One corner post of a cargo carrier's railing also has to house the emergency stop button. It stands on the deck, carries a top rail whose underside is 150 mm above the deck and whose centre is at 165 mm, and takes a 500 N sideways push there. The button comes on a small plate that lies on the post's outward face, centred 110 mm above the deck and held by two M4 screws 44 mm apart, one above the other; behind the plate the button needs 16 mm of depth and its ring nut is 20 mm across, and its lead must leave downward through the deck, out of the rain's and the load's way. We need 300 a year.

The post has to be hollow for the button and its lead, so it is square tube, 30 x 30 x 2 mm in S235. It is sawn to 150 mm and welded to deck and rail. The open lower end lets the lead run straight down inside.

The 500 N push acts 165 mm above the deck and gives 82 N m at the foot, about 45 MPa if this post takes it alone. The button's hole is 110 mm up, where only a third of that bending is left, so cutting one wall there does no harm.

That hole is 21 mm, so the 20 mm ring nut passes and the button goes in ready mounted on its plate. Of the 28 mm behind the outer face, the button uses 16 and leaves 12 for the wires to bend.

The two M4 threads are tapped in the 2 mm wall. That is nearly three turns, enough for a light plate.

The part in build123d (millimetres):

```python
"""Stop post. The corner post that houses the stop button; -X is its top, and +Z faces away from the bed."""

from build123d import *

HEIGHT = 670
RAIL = 30
TUBE_WALL = 2
TUBE_R = 3
POST_L = 150
DECK_Z = HEIGHT - RAIL - POST_L
STOP_Z = 600
STOP_SCREW = 4
STOP_GRID = 44
STOP_HOLE = 21


def tube(w, h, wall, r, length):
    """A sawn length of hollow section along X, about its middle."""
    with BuildPart() as part:
        with BuildSketch(Plane.YZ):
            RectangleRounded(w, h, r)
            RectangleRounded(w - 2 * wall, h - 2 * wall, r - wall, mode=Mode.SUBTRACT)
        extrude(amount=length / 2, both=True)
    return part.part


def make_post():
    return tube(RAIL, RAIL, TUBE_WALL, TUBE_R, POST_L)


STOP_ALONG = DECK_Z + POST_L / 2 - STOP_Z

with BuildPart() as post:
    add(make_post())
    with Locations((STOP_ALONG, 0, RAIL / 2)):
        Hole(STOP_HOLE / 2, 2 * TUBE_WALL)
        with GridLocations(STOP_GRID, 0, 2, 1):
            Hole(STOP_SCREW / 2, 2 * TUBE_WALL)

result = post.part
```
